From the middle of a toy's 3 mm crankshaft, with x along it and z up, this half of the gearbox covers the side x < 0 and meets the other half at x = 0; a crank's disc turns outside it at x -18.7, and that crank's 8.4 mm journal comes in as far as x -12.5. It holds the back of a 130 size motor at z 42 (20 by 15 by 25 mm, its rear face at x -16.95 with a 10 mm boss), three 2 x 20 mm gear pins at z 32, 22 and 12 that start at x -1.4, with gears beginning at x 10.7, 7.7 and 3.4, and a yoke 4 thick and 20.5 wide that slides 4.4 mm in z around an eccentric 4.6 wide at x = 0. Forced legs load the eccentric with 239 N along z, and the shaft's other support runs from x 15.5 to 18.5; 100,000 boxes a year. Three 2.3 x 8 mm tapping screws come from this side, with their heads at x -1.8, at y 11.3 and -11.3, z 51.7, and at y -14.4, z -3; the other half has holes for two pegs at y 10.4 and -10.4, z 27.4. In front (y < 0) a 34 x 24 x 1.2 mm circuit board slides down into a bracket on each half, its back at y -13 and its middle at z 19. Two ribs in the toy's back, 2.3 mm apart, take a key on the box at z 20.

The 239 N decides the inside. If the shaft were held only at the outer wall it would bend far more, so I put a bearing of its own right beside the eccentric, from x -2.5 to -6.5. It carries about 239 x 17 / 21.5 = 189 N, or 189 / (3.1 x 4) = 15 MPa on its bore. An upright web 1.4 thick and two shelves 1.2 thick tie it to the walls. It also centres the shaft before the cranks are fitted.

The gear pins stand in long bosses that reach past the seam to just short of each gear, and take in 12, 9 and 4.7 mm of the pins. The holes widen with their draft, to 2.3 mm at the mouth of the longest, so a pin is tight only at its bottom, x -1.4; the other half holds its far end at x 18.6. Pins in the mould core these bosses from outside, so they don't become thick lumps.

The motor's boss drops into a round hole, and the ceiling over its flat takes the torque; the two ribs there stand only 0.04 mm proud of it, too little to count on. The box is an ABS moulding with 1.5 mm walls, pulled along x. Greased guides for the yoke are moulded in.

CAD program (build123d, mm):

```python
"""Gearbox right. Holds the motor's back, and the gear pins in three long bosses that are cored from outside.
The crankshaft's own bearing stands next to the eccentric: it centres the shaft before the cranks are on, and takes the push of forced legs."""

from math import atan2, copysign, cos, radians, tan
from build123d import *

X, Y, Z = Vector(1, 0, 0), Vector(0, 1, 0), Vector(0, 0, 1)  # the robot faces -Y; +X is its left
SIDES = (1, -1)
WALL = 1.5
DRAFT = 0.7
LEAD_IN = 0.3  # chamfer on bores and shaft ends
PILOT_D = 1.9
CLEAR_D = 2.5
SEAT = 1.8
MODULE = 0.5
STAGES = [(8, 32, 0.4), (10, 30, 0.3), (10, 30, 0.3), (12, 36, 0.3)]  # pinion, wheel, profile shift
SHAFT_Z = [sum(MODULE * (p + w) / 2 for p, w, _ in STAGES[k:]) for k in range(4)]  # motor and three pins
GEAR_X = [(10.7, 13.7, 15.9), (7.7, 10.9, 13.1), (3.4, 7.9, 10.3)]  # each compound gear: pinion's end, step, wheel's face
BOX_X, BOX_Y, BOX_LOW, BOX_TOP, BOX_CORNER, BOX_LUG_R = 18.5, 11.95, -9, 51.3, 6, 2.7
BOX_LUGS, BOX_PEGS, BOX_KEY_Z = [(11.3, 51.7), (-11.3, 51.7), (-14.4, -3)], [(10.4, 27.4), (-10.4, 27.4)], 20
PIN_D = 2
PIN_L = 20
PIN_END = 18.6
MOTOR_FLAT = 15
MOTOR_TAG = (4.5, 5.6)
SHAFT_D = 3
BEARING_R, BEARING_L, GUIDE_Z = 3.2, 4, {1: 6.6, -1: 5}  # the shaft's own bearing; the yoke's guides in each half
CAM_W = 4.6
JOURNAL_R = 4.2
JOURNAL_X = 12.5
YOKE_T = 4
YOKE_W = 20.5
BOARD_T, MAIN_BOARD, MAIN_BOARD_AT = 1.2, (34, 24), (-13, 19)
BRACKET_Z, BRACKET_H = 13.8, 16.2


def post(at, way, radius, length, draft=0):
    """A round post or hole that starts at a point and widens along its way by the draft."""
    plane = Plane(Vector(at), z_dir=way)
    if draft:
        return Solid.make_cone(radius, radius + length * tan(radians(draft)), length, plane)
    return Solid.make_cylinder(radius, length, plane)


def rib(at, way, size, length, draft=DRAFT):
    """The same with a rectangular section; size is along the two other axes, in the order X, Y, Z."""
    u, v = [axis for axis in (X, Y, Z) if not axis.dot(way)]
    ends = []
    for reach in (0, length):
        a, b = (s / 2 + reach * tan(radians(draft)) for s in size)
        ends.append(Wire.make_polygon([Vector(at) + way * reach + u * (i * a) + v * (j * b) for i, j in ((1, 1), (-1, 1), (-1, -1), (1, -1))]))
    return Solid.make_loft(ends, ruled=True)


def mouth(at, way, radius):
    """What a lead-in takes from the mouth of a bore that runs that way."""
    return post(Vector(at) - way * 0.05, way, radius + LEAD_IN + 0.05, LEAD_IN + 0.15, -45)


def outline(corners, grow=0):
    """A face through corners (x, y, radius), grown all round."""
    points = [Vector(x, y) for x, y, _ in corners]
    turn = copysign(1, sum(a.cross(b).Z for a, b in zip(points, points[1:] + points[:1])))
    edges, ends = [], []
    for k, (point, corner) in enumerate(zip(points, corners)):
        a, b = (point - points[k - 1]).normalized(), (points[(k + 1) % len(points)] - point).normalized()
        bend = turn * atan2(a.cross(b).Z, a.dot(b))
        out = (a + b).normalized().cross(Z) * turn
        point = point + out * (grow / cos(bend / 2))
        radius = max(corner[2] + grow * copysign(1, bend), 0.2) if corner[2] else 0
        reach = radius * abs(tan(bend / 2))
        ends.append((point - a * reach, point + b * reach))
        if radius:
            edges.append(Edge.make_three_point_arc(ends[-1][0], point - out * copysign(radius / cos(bend / 2) - radius, bend), ends[-1][1]))
    edges += [Edge.make_line(p[1], q[0]) for p, q in zip(ends, ends[1:] + ends[:1])]
    return Face(Wire.combine(edges)[0])


def flared(corners, way, *ends):
    """A drafted prism along Y or X through an outline; each end is (how far along the way, how much the outline has grown)."""
    plane = Plane.XZ if way.Y else Plane.YZ
    return Solid.make_loft([(Pos(way * at) * (plane * outline(corners, grow))).outer_wire() for at, grow in ends], ruled=True)


def pilot_hole(at, way, depth):
    return post(at, way, PILOT_D / 2, depth, -DRAFT) + mouth(at, way, PILOT_D / 2)


def gearbox_body(side, inset):
    """Half the gearbox as a drafted solid; it is open at the bottom."""
    low = BOX_LOW - 3 * inset
    corners = [(BOX_Y, low, 0), (BOX_Y, BOX_TOP, BOX_CORNER), (-BOX_Y, BOX_TOP, BOX_CORNER), (-BOX_Y, low, 0)]
    return flared(corners, X * side, *((x, -inset - x * tan(radians(DRAFT))) for x in (0, BOX_X - inset)))


def board_pocket(side):
    y, z = MAIN_BOARD_AT
    return rib((side * (MAIN_BOARD[0] / 2 + 0.1), y - BOARD_T / 2, z), X * -side, (BOARD_T + 0.15, MAIN_BOARD[1] + 0.2), MAIN_BOARD[0] / 2 + 0.1, 0)


def board_bracket(side):
    """The bracket that an edge of the main board slides into from above, with the room between it and the seam."""
    return rib((0, MAIN_BOARD_AT[0] - 0.1, BRACKET_Z), X * side, (4.8, BRACKET_H), BOX_X, 0)


def pin_cores():
    return [post((PIN_END - PIN_L - 1.3, 0, z), -X, 1.1, BOX_X, DRAFT) for z in SHAFT_Z[1:]]


def gearbox_half(side):
    """What both halves have: tray, crank bearing, yoke guides, screw lugs, key, and a bracket for the main board."""
    way, floor = X * side, BOX_X - WALL
    with BuildPart() as half:
        add(gearbox_body(side, 0))
        for y, z in BOX_LUGS:
            add(post((0, y, z), way, BOX_LUG_R, 7.8 if side > 0 else SEAT, -DRAFT))
            add(rib((0, y - copysign(1.6, y), z - 1.6 * (z > 0)), way, (3, 3), 7.8 if side > 0 else SEAT, -DRAFT))
        add(rib((0, BOX_Y, BOX_KEY_Z), way, (2.4, 2.1), BOX_X - 1, -DRAFT))
        add(board_bracket(side) - rib(-way, way, (2 * BOX_Y + 20, 200), floor - 0.5, 0))
        add(rib((0, 0.5 - BOX_Y, BRACKET_Z), way, (1.1, BRACKET_H - 0.5), floor))
        add([gearbox_body(side, WALL), board_pocket(side)], mode=Mode.SUBTRACT)
        add([post((0, *peg), way, 1.5, floor + 0.5, DRAFT) & gearbox_body(side, WALL / 2) for peg in BOX_PEGS])
        add(post(way * (floor - 1.5), way, JOURNAL_R + 1.5, 2))
        add([post(way * 10, way, JOURNAL_R + 0.1, 10), mouth(way * BOX_X, -way, JOURNAL_R + 0.1)], mode=Mode.SUBTRACT)
        for y in SIDES:
            add([rib((side * (YOKE_T / 2 + 0.15), y * (YOKE_W / 2 - 0.4), z * GUIDE_Z[side]), way, (2.4, 1.2), floor - 1.5) for z in SIDES])
        for y, z in BOX_LUGS:
            add(pilot_hole((0, y, z), way, 6.8) if side > 0 else post((0, y, z), way, CLEAR_D / 2, 3), mode=Mode.SUBTRACT)
    return half.part


def bearing_core(grow=0):
    """The room of the right crank's journal, and the bore that leads from it to the shaft's own bearing."""
    face = CAM_W / 2 + 0.2
    return [post(X * -BOX_X, X, JOURNAL_R + 0.1 + grow, BOX_X - JOURNAL_X + 0.3 + grow, -DRAFT * 0.7),
            post(X * -(face + BEARING_L), -X, SHAFT_D / 2 + 0.2 + grow, JOURNAL_X, DRAFT)]


floor, face = BOX_X - WALL, CAM_W / 2 + 0.2
with BuildPart() as box:
    add(gearbox_half(-1))
    add([post(X * -face, -X, BEARING_R, JOURNAL_X - face, DRAFT), post(X * (1.8 - JOURNAL_X), -X, JOURNAL_R + 1.5, floor - JOURNAL_X + 2, DRAFT)])
    # An upright web, and two shelves that tie it to the front and back walls
    add(rib((-face, 0, (SHAFT_Z[3] - GUIDE_Z[-1]) / 2), -X, (1.4, SHAFT_Z[3] + GUIDE_Z[-1]), floor - face + 0.3))
    add([rib((-face, 0, side * GUIDE_Z[-1]), -X, (YOKE_W, 1.2), floor - face + 0.3) for side in SIDES])
    add([*bearing_core(), post(X * -face, -X, SHAFT_D / 2 + 0.05, BEARING_L), mouth(X * -face, -X, SHAFT_D / 2 + 0.05)], mode=Mode.SUBTRACT)
    for z, (end, _, _) in zip(SHAFT_Z[1:], GEAR_X):
        add(post((end - 0.15, 0, z), -X, 2.05, floor + end + 0.3, DRAFT))
        add(post((PIN_END - PIN_L - 0.05, 0, z), X, PIN_D / 2, PIN_L, DRAFT), mode=Mode.SUBTRACT)
    add(pin_cores(), mode=Mode.SUBTRACT)
    add(post((-floor, 0, SHAFT_Z[0]), -X, 5.05, 3), mode=Mode.SUBTRACT)  # rear boss of a 130 motor
    add([rib((-floor, side * MOTOR_TAG[0], SHAFT_Z[0] + MOTOR_TAG[1]), -X, (3, 3), 3, 0) for side in SIDES], mode=Mode.SUBTRACT)
    # Two ribs over the motor's flat, 0.04 proud of the ceiling that takes its torque
    flat = SHAFT_Z[0] + MOTOR_FLAT / 2
    add([rib((-1, side * 5.5, flat + 1.75), -X, (1.2, 3), floor) & gearbox_body(-1, WALL / 2) for side in SIDES])
    add([post((0, *peg), X, 0.6, 1.5) for peg in BOX_PEGS])

result = box.part
```
